- Joins the carbon rods of a robot bird's left wing, part way along its leading edge.
- Datum: a point P in plan, and the underside of the wing film. Angles run from straight outward, positive aft; mm.
- Main spar: 6 mm tube passing through P at -6°, axis 5.6 under the film. An 8 mm sleeve on it comes from the root and ends 58 beyond P.
- Two 4 mm battens at 7° and 23.5°, starting 30 and 28 from P. One 3 mm rib at 70°, starting 9 from P. Their axes lie 3.75 under the film.
- All rods are glued. The film is glued on top.
- The joint must go on over the spar's outer tip.
- Design load: 48 N at P, square to the wing, reversing at up to 5.5 Hz.
- Five a year; dry, 5 to 35 °C. It is swung, so keep it light.

Four rods at odd angles and two depths meet in one small piece. Printed PA12 gives closed sockets in all these directions without tooling.

The load reverses, so each rod end is enclosed, and the nylon bears on it in both strokes. Battens and rib get 28 to 30 mm of socket, with 0.3 mm of room for printing error and glue. Walls are about 1.5 mm, but only 0.75 mm is left between the sleeve's bore and the inner end of the 7° batten's socket, where the two converge.

The sleeve runs 88 mm through the joint, from 30 mm inboard of P. At its end the bore steps from 8.3 to 6.3 mm. This shoulder stops the wrist on the sleeve's end as it slides on, sets its place, and takes any inward push off the glue.

The arms for battens and rib are 7.5 mm thick. The one round the sleeve is 11.2 mm, with three of its long edges chamfered. Between the arms the piece is solid past the floors of the sockets, because the battens' bending would otherwise open the narrow crotches. The top is flat for the film.

CAD program (CadQuery, mm):

```python
"""Left wrist. x runs outward from the wing's shoulder, y aft and z up. The brief's P is WRIST, and the film's underside lies at z = SKIN_N = 30.6."""

from math import cos, radians, sin
import cadquery as cq

GLUE_PLAY = 0.1
PRINT_PLAY = 0.3
CHAMFER = 0.3
SPAR_N = 25
WRIST, SPAR_SWEEP = (352, -123), -6
SPAR = (6, 4)
BATTEN = (4, 2.5)
RIB = (3, 0)
SPAR_SLEEVE = (8, 6 + GLUE_PLAY)
SPAR_IN = 338
SPAR_OUT = 297
FAN = {"long": (7, 30, 426), "short": (23.5, 28, 412), "rib": (70, 9, 284)}  # angle, gap at the wrist, length
JOINT_T = 7.5
JOINT_WALL = 1.6
WRIST_BACK = 30
WRIST_ARM = 58
GRIP = 28
FAN_DEPTH = JOINT_T / 2  # battens and rib stand in closed sockets, which take their bending on both strokes
SPAR_DEPTH = SPAR_SLEEVE[0] / 2 + JOINT_WALL  # the wrist closes round the sleeve likewise, under the film
WRIST_BLEND, WRIST_CHAMFER = 1.5, 3  # between its arms; along the sleeve
WRIST_CORE = (-22, 54, 50, 20)  # it is solid this far along spar, battens and rib, past the floors of their sockets
SKIN_N = SPAR_N + SPAR_DEPTH


def polar(origin, length, angle):
    return origin[0] + length * cos(radians(angle)), origin[1] + length * sin(radians(angle))


def laid(start, angle, n):
    """Lying in a wing or tail panel, x along the rod."""
    return cq.Workplane(cq.Plane(origin=(*start, n), xDir=(*polar((0, 0), 1, angle), 0), normal=(0, 0, 1)))


def tube(place, outside, length):
    return place.rect(length, outside / 2, centered=False).revolve(360, (0, 0), (1, 0))


def rod_socket(place, d, length):
    """A closed bed along x for a glued rod, with a lead-in at its far end."""
    r = (d + PRINT_PLAY) / 2
    return (
        place.polyline([(0, 0), (length, 0), (length, r + CHAMFER), (length - CHAMFER, r), (0, r)])
        .close()
        .revolve(360, (0, 0), (1, 0))
    )


def fan_place(name):
    angle, gap, _ = FAN[name]
    return laid(polar(WRIST, gap, angle), angle, SKIN_N - FAN_DEPTH)


def strip(start, angle, length, width, depth):
    """A bar under the film from start along the angle."""
    return laid(start, angle, SKIN_N).rect(length, width, centered=(False, True)).extrude(-depth)


def blended(plate, radius):
    """The outline round the plate's top, with the radius in its inside corners."""
    outline = plate.faces(">Z").val().outerWire()
    return outline.offset2D(radius)[0].offset2D(-radius)[0]


# It slides on over the spar until its shoulder meets the sleeve's end
arms = [
    (polar(WRIST, -WRIST_BACK, SPAR_SWEEP), SPAR_SWEEP, WRIST_BACK + WRIST_ARM + JOINT_WALL, SPAR_SLEEVE),
    (WRIST, FAN["long"][0], WRIST_ARM, BATTEN),
    (WRIST, FAN["short"][0], WRIST_ARM, BATTEN),
    (WRIST, FAN["rib"][0], FAN["rib"][1] + GRIP, RIB),
]
core = [polar(WRIST, reach, angle) for reach, (_, angle, *_) in zip(WRIST_CORE, arms)]

plate = cq.Workplane("XY", origin=(0, 0, SKIN_N)).polyline(core).close().extrude(-JOINT_T)
for start, angle, length, rod in arms:
    plate = plate.union(strip(start, angle, length, rod[0] + 2 * JOINT_WALL, JOINT_T))
plate = cq.Workplane("XY").add(blended(plate, WRIST_BLEND)).toPending().extrude(-JOINT_T)

start, angle, length, rod = arms[0]
wrist = (
    strip(start, angle, length, rod[0] + 2 * JOINT_WALL, 2 * SPAR_DEPTH)
    .union(plate)
    .edges()
    .sort(lambda e: e.Length())[-3:]
    .chamfer(WRIST_CHAMFER)
)

sleeve_end = laid(polar(WRIST, WRIST_ARM, SPAR_SWEEP), SPAR_SWEEP + 180, SPAR_N)
wrist = wrist.cut(rod_socket(sleeve_end, SPAR_SLEEVE[0], WRIST_BACK + WRIST_ARM))
spar_root = laid(polar(WRIST, -SPAR_IN, SPAR_SWEEP), SPAR_SWEEP, SPAR_N)
wrist = wrist.cut(tube(spar_root, SPAR[0] + PRINT_PLAY, SPAR_IN + SPAR_OUT))
for name, (_, _, length, rod) in zip(FAN, arms[1:]):
    wrist = wrist.cut(rod_socket(fan_place(name), rod[0], length - FAN[name][1]))

result = wrist
```
